- One of two upright plates of a welded pedestal. Datum: top of the pedestal's foot, and x = 0 at the carriage's centre; x points away from the work.
- Foot: from x = -255 to 120.
- Top plate: underside at 426, from x = -330 to 89. Its front carries a guide for a sliding locator, centred at x = -265.
- Two cross walls, 12 thick, from x = -217 and x = 35, are welded between the sides.
- A cylinder pushes toward the work with 1,870 N, 485 above the foot and 152 to one side of the carriage's centre. The middles of the two plates lie 184 to each side.
- Hoses under the top must be reached by hand.
- A stop button can be mounted outside, with M4 screws at (-30, 408) and (10, 354); the inside must stay closed there.
- 24 a year.

The reaction tips the pedestal away from the work with 1,870 × 0.485 = 907 N m. The cylinder lies only 32 from the middle of one plate, so that plate is reckoned to take it all. At the foot it is 337 long and 12 thick, and sees 907,000/(12 × 337²/6) = 4 N/mm². It is weaker beside the window, which leaves strips of 75 and 115 with their middles 185 apart. If the wider strip takes the whole push, bent over half the window's height, it sees 1,870 × 140/(12 × 115²/6) = 10 N/mm². The tipping, 230 below the cylinder, adds 1,870 × 230/(185 × 12 × 115) = 2 N/mm². Stiffness and easy welding matter more than strength, and S235 is enough.

The shape follows the loads. A sloping rib runs down to a toe at x = 112 and lengthens the base on the side that is pressed down. At the front, the upper edge reaches out to x = -305 and supports the top plate under the guide.

A window of 90 × 280 lets a hand in to the hoses. The M4 threads are blind, 8.5 deep in the 12 mm plate. All four plates get them, so there is one part to cut. Both plates of a pedestal stand the same way round, so in one of them the threads open inward and stay empty. A laser cuts the outline and window in one go.

The model, in FreeCAD:

```python
"""Pedestal side, lying flat: y is the height above the foot, and the threads open on z = 0."""

import math
import FreeCAD as App
import Part
from FreeCAD import Vector

PITCH = {4: 0.7, 5: 0.8, 6: 1, 8: 1.25, 10: 1.5, 12: 1.75, 16: 2}
FOOT_T = 20
BEAM_H = 160
BED_TOP = FOOT_T + BEAM_H
SEAT_T = 12
SEAT_TOP = BED_TOP + SEAT_T
BLOCK_H = 45
DECK_T = 20  # the carriage's plate, under the foot
DECK_Z = SEAT_TOP + BLOCK_H
DECK_TOP = DECK_Z + DECK_T
PED_FRONT = -225
PED_BACK = 55
PED_T = 12
PED_TOP = 715
PED_TOE, PED_RIB_H, PED_CORBEL, PED_CORBEL_H = 112, 240, -305, 85
PED_SIDE_WINDOW = (90, 280)
PED_WINDOW_Z = 255
TOP_T = 20
PED_H = PED_TOP - TOP_T - DECK_TOP - PED_T
BUTTON_HOLES = [(-20, -27), (20, 27)]
SIDE_BUTTON_AT = (-10, 650)


def tap_drill(d):
    return round(d - PITCH[d] + 0.001, 1)


def blind_thread(d, depth):
    """The room of a blind tapped hole under z = 0: thread, drilled run-out and point."""
    r, floor = tap_drill(d) / 2, depth + 3 * PITCH[d]
    point = r * math.tan(math.radians(20))
    thread = Part.makeCylinder(d / 2, depth, Vector(0, 0, -depth))
    run_out = Part.makeCylinder(r, floor - depth, Vector(0, 0, -floor))
    tip = Part.makeCone(0, r, point, Vector(0, 0, -floor - point))
    return thread.multiFuse([run_out, tip]).removeSplitter()


def make_pedestal_side():
    outline = [(PED_FRONT, 0), (PED_TOE, 0), (PED_TOE, 30), (PED_BACK, PED_RIB_H), (PED_BACK, PED_H - 45), (PED_BACK + 25, PED_H - 15), (PED_BACK + 25, PED_H),
               (PED_CORBEL, PED_H), (PED_CORBEL, PED_H - 15), (PED_FRONT, PED_H - PED_CORBEL_H)]
    points = [Vector(x, y, 0) for x, y in outline]
    side = Part.Face(Part.makePolygon(points + points[:1])).extrude(Vector(0, 0, PED_T))

    width, height = PED_SIDE_WINDOW
    window = Part.makeBox(width, height, PED_T, Vector(PED_FRONT + 120 - width / 2, PED_WINDOW_Z - height / 2, 0))
    window = window.makeFillet(10, [e for e in window.Edges if e.BoundBox.ZLength > PED_T / 2])

    cuts = [window]
    down = App.Rotation(Vector(1, 0, 0), 180)
    for x, y in BUTTON_HOLES:
        place = App.Placement(Vector(SIDE_BUTTON_AT[0] + x, SIDE_BUTTON_AT[1] - DECK_TOP - PED_T - y, 0), down)
        cuts.append(blind_thread(4, 8.5).transformed(place.toMatrix()))
    return side.cut(cuts)


result = make_pedestal_side()
Part.show(result)
```
